- Carries one rotor drive, a landing leg, a lamp and four leads out from a small quadcopter's body.
- Datum: rotor axis; x outward, z from the floor.
- Body seat: upright face at x -94 in a 16.2 mm round recess centred at z 47.7. Two 2 mm screws stand 7.7 out of it at y ±4.2, z 48.1; a window at least 3.8 wide spans z 52.7 to 54.4. A lower window, about 9 wide, z 42.7 to 45.4, passes the leads.
- Drive carrier: 26.8 across, stands at z 47.6, with screws at radius 10.8, ±60°, and a third foot at 225°.
- Pod base: closes the pod from below, along a rim that slants 3° down outward through z 40.3 at the rotor axis; the carrier's two screws clamp it against lugs at z 42.6.
- Trim ring: sits at z 70.3, spigot 27.5.
- Leg: dovetail from below up to z 65; at z 40 it is 15 wide at x 9.1 and 12.6 at x 13.8, and it tapers to 14.4 and 12.1 at the top.
- Lamp lens: 15 wide, 4.6 high, 28 to 41 inboard, with a neck 8 wide that reaches to 25 inboard.
- A cover closes the lead channel from below. Three 1.7 mm screws go up through it into the arm, at x -22.3, y ±4.3 and at x -55, y 0; a fourth comes down through the arm into it at x -90.3.
- Loads: 1.05 N lift; 17.5 N up on the leg at x 12.
- 200,000 a year, dry use.

The landing knock rules: 17.5 N x 106 mm = 1.86 N m at the seat, against 0.1 N m from lift. The arm is a 16 mm round that fills the seat, moulded in one piece with the pod in ABS.

A solid round of that size would sink. A through slot 9.4 mm high leaves an upper chord of 3.3 mm, and the two mould halves form it without a slide. A waisted post, 7.2 mm at its thinnest, ties the chords together near the middle. The lower chord is only 1.2 mm thick above the lead channel. It thins to about 0.6 mm at the channel's edges where the channel climbs beside the post, and on the body's side the groove round the post's foot comes within about 0.45 mm of the slot, so that is the place to test.

The root is cored to a cup with two bosses. Their 1.6 mm pilots give the screws about 6 mm of full thread, and a key above them enters the window. The pod's wall is about 1.3 mm, with lugs inside for the carrier, thick cheeks beside the dovetail and a 1.5 mm blend into the arm.

The model, in CadQuery:

```python
"""Arm."""

import math
import cadquery as cq

WALL = 1.2
DRAFT = 0.6
PILOT = 1.4
CLEAR = 1.9
HEAD_ROOM = 3.5
BOSS = 3.7
POD_TOP, POD_BOTTOM, POD_SLANT = 70.3, 40.3, 3
POD_R_TOP, POD_R_BOTTOM, POD_BORE = 15.1, 14.8, 13.5
POD_SCREWS = [(10.8 * math.cos(math.radians(a)), 10.8 * math.sin(math.radians(a))) for a in (60, -60)]
LUG_BOTTOM = 42.6
LUG_TOP = 47.6
ARM_D, ARM_Z, ARM_RISE, ARM_END = 16, 57.6, 6, -94
SLOT_FROM, SLOT_TO, SLOT_H, SLOT_R, SLOT_LIP = -27.5, -85.3, 9.4, 3.5, 0.3
POST_AT, POST_D = -55.3, 7.2
ARM_BLEND = 1.5  # between arm and pod
SEAM, SEAM_AT_POD, SEAM_STEP = -5.9, -4, (-25.6, -24.4)  # the cover's joint, below the arm's axis, and where it steps up
LEAD_GROOVE, LEAD_RAILS, RAIL_ENDS = 2.8, 4.6, (-81.5, -30.5)  # the leads lie between two rails under the arm, clear of the faces that are screwed together
COVER_SCREWS = [(-22.3, y) for y in (4.3, -4.3)]
POST_X, POST_Z = POST_AT * math.cos(math.radians(ARM_RISE)), ARM_Z + POST_AT * math.sin(math.radians(ARM_RISE))
POST_FOOT = POST_Z - 5.5
POST_GROOVE = POST_Z - 4.6
POST_BOSS, POST_RELIEF = 5.4, 7.8
ROOT_SCREW_X, ROOT_SCREW_Y, ROOT_CUP_D, ROOT_FLOOR = -90.3, 4.2, 12.6, -86.5
ARM_SCREW_D = 2
ARM_PILOT = 1.6
ARM_PILOT_DEEP = 8.3
ROOT_Z = ARM_Z + ROOT_SCREW_X * math.tan(math.radians(ARM_RISE))
LEAD_NOTCH = 4
LEG_TOP = 65
MODULE = 0.3
PINION_TEETH = 9
GEAR_TEETH = 51
CENTRES = MODULE * (PINION_TEETH + GEAR_TEETH) / 2
MOTOR_ANGLE = 225


def lean(length, angle=DRAFT):
    return length * math.tan(math.radians(angle))


def both_ways(points):
    """An outline that is symmetric about its first axis, from one half of it."""
    return [*points, *[(a, -b) for a, b in reversed(points) if b]]


def box_of(a0, a1, b0, b1):
    return [(a0, b0), (a1, b0), (a1, b1), (a0, b1)]


def outline(points, radius=0):
    """A closed wire through the corners, rounded by the radius."""
    wire = cq.Wire.makePolygon([cq.Vector(*p) for p in points], close=True)
    return wire.fillet2D(radius, wire.Vertices()) if radius else wire


def shrunk(points, by):
    """The outline with every side moved inward."""
    turn = math.copysign(1, sum(p[0] * q[1] - q[0] * p[1] for p, q in zip(points, [*points[1:], points[0]])))
    out = []
    for before, here, after in zip([points[-1], *points], points, [*points[1:], points[0]]):
        a, b = (cq.Vector(p[1] - q[1], q[0] - p[0]).normalized() * turn for p, q in ((before, here), (here, after)))
        move = (a + b) * (by / (1 + a.dot(b)))
        out.append((here[0] + move.x, here[1] + move.y))
    return out


def block(points, start, end, plane=cq.Plane.named("XY"), draft=DRAFT, radius=0):
    """The outline at start, drawn along the plane's normal to end and narrowing by the draft."""
    far = shrunk(points, lean(abs(end - start), draft))
    wires = [outline(p, radius).moved(cq.Location(plane) * cq.Location((0, 0, h))) for p, h in ((points, start), (far, end))]
    return cq.Workplane(obj=cq.Solid.makeLoft(wires, True))


def pin(d, start, end, at=(0, 0), plane=cq.Plane.named("XY"), draft=DRAFT):
    """A round boss or core pin, d across at start and narrowing by the draft toward end."""
    base = cq.Plane(plane.toWorldCoords((*at, start)), plane.xDir, plane.zDir * math.copysign(1, end - start))
    length = abs(end - start)
    solid = cq.Solid.makeCone(d / 2, d / 2 - lean(length, draft), length) if draft else cq.Solid.makeCylinder(d / 2, length)
    return cq.Workplane(obj=solid.moved(cq.Location(base)))


SIDE = cq.Plane.named("YZ")  # outlines in y, z, drawn along x
ALONG = cq.Plane((0, 0, ARM_Z), (math.cos(math.radians(ARM_RISE)), 0, math.sin(math.radians(ARM_RISE))), (-math.sin(math.radians(ARM_RISE)), 0, math.cos(math.radians(ARM_RISE))))
ARM_SIDE = cq.Plane(ALONG.origin, ALONG.xDir, (0, -1, 0))  # along the arm and up
ARM_ACROSS = cq.Plane(ALONG.origin, ALONG.zDir * -1, ALONG.xDir)  # down and across the arm
POD_FLOOR = cq.Plane((0, 0, POD_BOTTOM), (math.cos(math.radians(POD_SLANT)), 0, -math.sin(math.radians(POD_SLANT))), (math.sin(math.radians(POD_SLANT)), 0, math.cos(math.radians(POD_SLANT))))


def arm_rod(d):
    return pin(d, -5, ARM_END - 3, plane=ARM_ACROSS, draft=0)


def barrel():
    """The pod's outside, run on below its slanted rim."""
    middle = ((POD_R_BOTTOM + POD_R_TOP) / 2, (38 + POD_TOP) / 2)
    return (
        cq.Workplane("XZ")
        .moveTo(POD_R_BOTTOM, 38)
        .spline([middle, (POD_R_TOP, POD_TOP)], includeCurrent=True)
        .lineTo(0, POD_TOP)
        .lineTo(0, 38)
        .close()
        .revolve(360, (0, 0, 0), (0, 1, 0))
    )


def under_seam(lower=0):
    """What belongs to the cover: all below the stepped joint."""
    joint = [(-3, SEAM_AT_POD - lower), (SEAM_STEP[1], SEAM_AT_POD - lower), (SEAM_STEP[0], SEAM - lower), (-100, SEAM - lower)]
    return block([*joint, (-100, -60), (-3, -60)], -10, 10, ARM_SIDE, draft=0)


def lamp_pocket():
    """The hollow next to the pod, open below, with the notch for the lens's neck."""
    inside = arm_rod(ARM_D - 2 * WALL).union(block(box_of(-30, -5, -7, 7), -12, -1, ALONG, draft=0))
    pocket = block(both_ways([(-26.4, 4.5), (-22.5, 4.5), (-22, 5.7), (-8, 5.7)]), 47, 66).intersect(inside)
    notch = block(box_of(-27.7, -25, -4.3, 4.3), 46, 58).intersect(block(box_of(-32, -22, -6, 6), -12, 1.9, ALONG, draft=0))
    return pocket.union(notch)


def leg_socket():
    """The dovetail in the pod's outer side."""
    return block(both_ways([(8.95, 7.72), (13.8, 6.45), (18, 6.45)]), 37, LEG_TOP + 0.05)


def lead_notch():
    return block(box_of(-17, -12, -LEAD_NOTCH / 2, LEAD_NOTCH / 2), 37, 57)


def root_notch():
    return block(box_of(ARM_END - 3, ROOT_FLOOR - 0.1, -3.9, 3.9), ROOT_Z - 9, ROOT_Z - 3.5)


def post_hole():
    ramps = [(POST_AT - 0.6 + along, up) for along, up in ((-7, -9), (-7, SEAM), (-3, -5.1), (3, -5.1), (7, SEAM), (7, -9))]
    groove = (
        pin(POST_RELIEF, POST_Z - 9, POST_GROOVE, (POST_X, 0))
        .union(block(ramps, -2.9, 2.9, ARM_SIDE, 0))
        .cut(pin(POST_BOSS - 0.1, POST_GROOVE + 1, POST_FOOT, (POST_X, 0)))
    )
    return groove.union(pin(PILOT + 0.04, POST_FOOT - 0.1, POST_Z + 6.7, (POST_X, 0)))


def lead_rails():
    runs = [(RAIL_ENDS[0], POST_X - 7.3), (POST_X + 7.3, RAIL_ENDS[1])]
    under_arm = arm_rod(ARM_D - 2.1).intersect(under_seam(lower=-0.2))
    return [block(box_of(*run, s * LEAD_GROOVE / 2, s * LEAD_RAILS / 2), 50, 40, draft=0).intersect(under_arm) for run in runs for s in (1, -1)]


arm = arm_rod(ARM_D).union(barrel())
arm = arm.edges(cq.selectors.BoxSelector((-20, -9, 45), (-8, 9, 68))).fillet(ARM_BLEND)
arm = arm.cut(cq.Workplane("YZ", origin=(ARM_END, 0, 0)).rect(200, 200).extrude(-20))
for way in (1, -1):
    arm = arm.cut(block(box_of(SLOT_TO, SLOT_FROM, -SLOT_H / 2, SLOT_H / 2), 0, way * 9, ARM_SIDE, -1, SLOT_R))
arm = (
    arm.edges()
    .filter(lambda e: abs(e.positionAt(0.5).y) > 6 and e.positionAt(0.5).x < SLOT_FROM + 2 and all(v.X > ARM_END + 2 for v in e.Vertices()))
    .fillet(SLOT_LIP)
)
waist, foot, half = POST_AT + POST_D / 2, POST_AT + POST_D / 2 + 2.2, SLOT_H / 2 + 0.2
post = (
    cq.Workplane(ARM_SIDE)
    .moveTo(foot, half)
    .threePointArc((waist + 0.6, half - 1.7), (waist, 1.2))
    .lineTo(waist, -1.2)
    .threePointArc((waist + 0.6, 1.7 - half), (foot, -half))
    .lineTo(POST_AT, -half)
    .lineTo(POST_AT, half)
    .close()
    .revolve(360, (POST_AT, 0, 0), (POST_AT, 1, 0))
)
arm = arm.union(post).cut(post_hole())
pocket = lamp_pocket().cut(barrel())
for at in COVER_SCREWS:
    pocket = pocket.cut(pin(BOSS, 47, 66, at, draft=-DRAFT))
arm = arm.cut(pocket)
for at in COVER_SCREWS:
    arm = arm.cut(pin(PILOT + 0.04, 49, 59, at))

# the root: a cup with two bosses for the screws from the shell, and a key above them
cup = pin(ROOT_CUP_D, ARM_END - 1, ROOT_FLOOR, (0, ROOT_Z), SIDE)
for y in (ROOT_SCREW_Y, -ROOT_SCREW_Y):
    cup = cup.cut(pin(2 * ARM_SCREW_D + 0.4, ROOT_FLOOR + 1, ARM_END - 2, (y, ROOT_Z), SIDE))
cup = cup.cut(block(box_of(-2.8, 2.8, ROOT_Z + 4.5, ROOT_Z + 9), ROOT_FLOOR + 1, ARM_END - 2, SIDE))
arm = arm.cut(cup)
arm = arm.union(block(box_of(-1.8, 1.8, ROOT_Z + 4.7, ROOT_Z + 6.2), ARM_END + 0.5, ARM_END - 1.4, SIDE, 3))
for y in (ROOT_SCREW_Y, -ROOT_SCREW_Y):
    arm = arm.cut(pin(ARM_PILOT, ARM_END, ARM_END + ARM_PILOT_DEEP, (y, ROOT_Z), SIDE))
arm = arm.cut(pin(HEAD_ROOM, ROOT_Z + 6.3, ROOT_Z + 10, (ROOT_SCREW_X, 0), draft=-1))
arm = arm.cut(pin(CLEAR, ROOT_Z + 4.5, ROOT_Z + 7, (ROOT_SCREW_X, 0), draft=0))
arm = arm.cut(under_seam().cut(barrel())).cut(root_notch())
for rail in lead_rails():
    arm = arm.union(rail)

# the barrel, with two lugs for the base screws, a third foot for the carrier and the cheeks of the leg's dovetail
arm = arm.cut(block(box_of(-17, 17, -17, 17), 0, -5, POD_FLOOR))
foot = block(box_of(CENTRES + 2.3, 15, -0.7, 0.7), LUG_BOTTOM, LUG_TOP).rotate((0, 0, 0), (0, 0, 1), MOTOR_ANGLE)
lugs = [block([(x, y * s) for x, y in [(3.6, 7.6), (5.6, 6.9), (8.5, 6.9), (8.5, 14), (2.6, 14)]], LUG_BOTTOM, LUG_TOP) for s in (1, -1)]
cheeks = [block(box_of(7.7, 16, 5.7 * s, 15 * s), LUG_BOTTOM, LEG_TOP + 1.3) for s in (1, -1)]
bore = pin(2 * POD_BORE, LUG_BOTTOM, POD_TOP + 1, draft=-DRAFT)
for part in (*lugs, foot, *cheeks):
    bore = bore.cut(part)
arm = arm.cut(bore).cut(pin(2 * POD_BORE, LUG_BOTTOM, 37, draft=-1))
arm = arm.cut(leg_socket()).cut(lead_notch())
for at in POD_SCREWS:
    arm = arm.cut(pin(CLEAR, 42, 49, at, draft=0))

result = arm
```
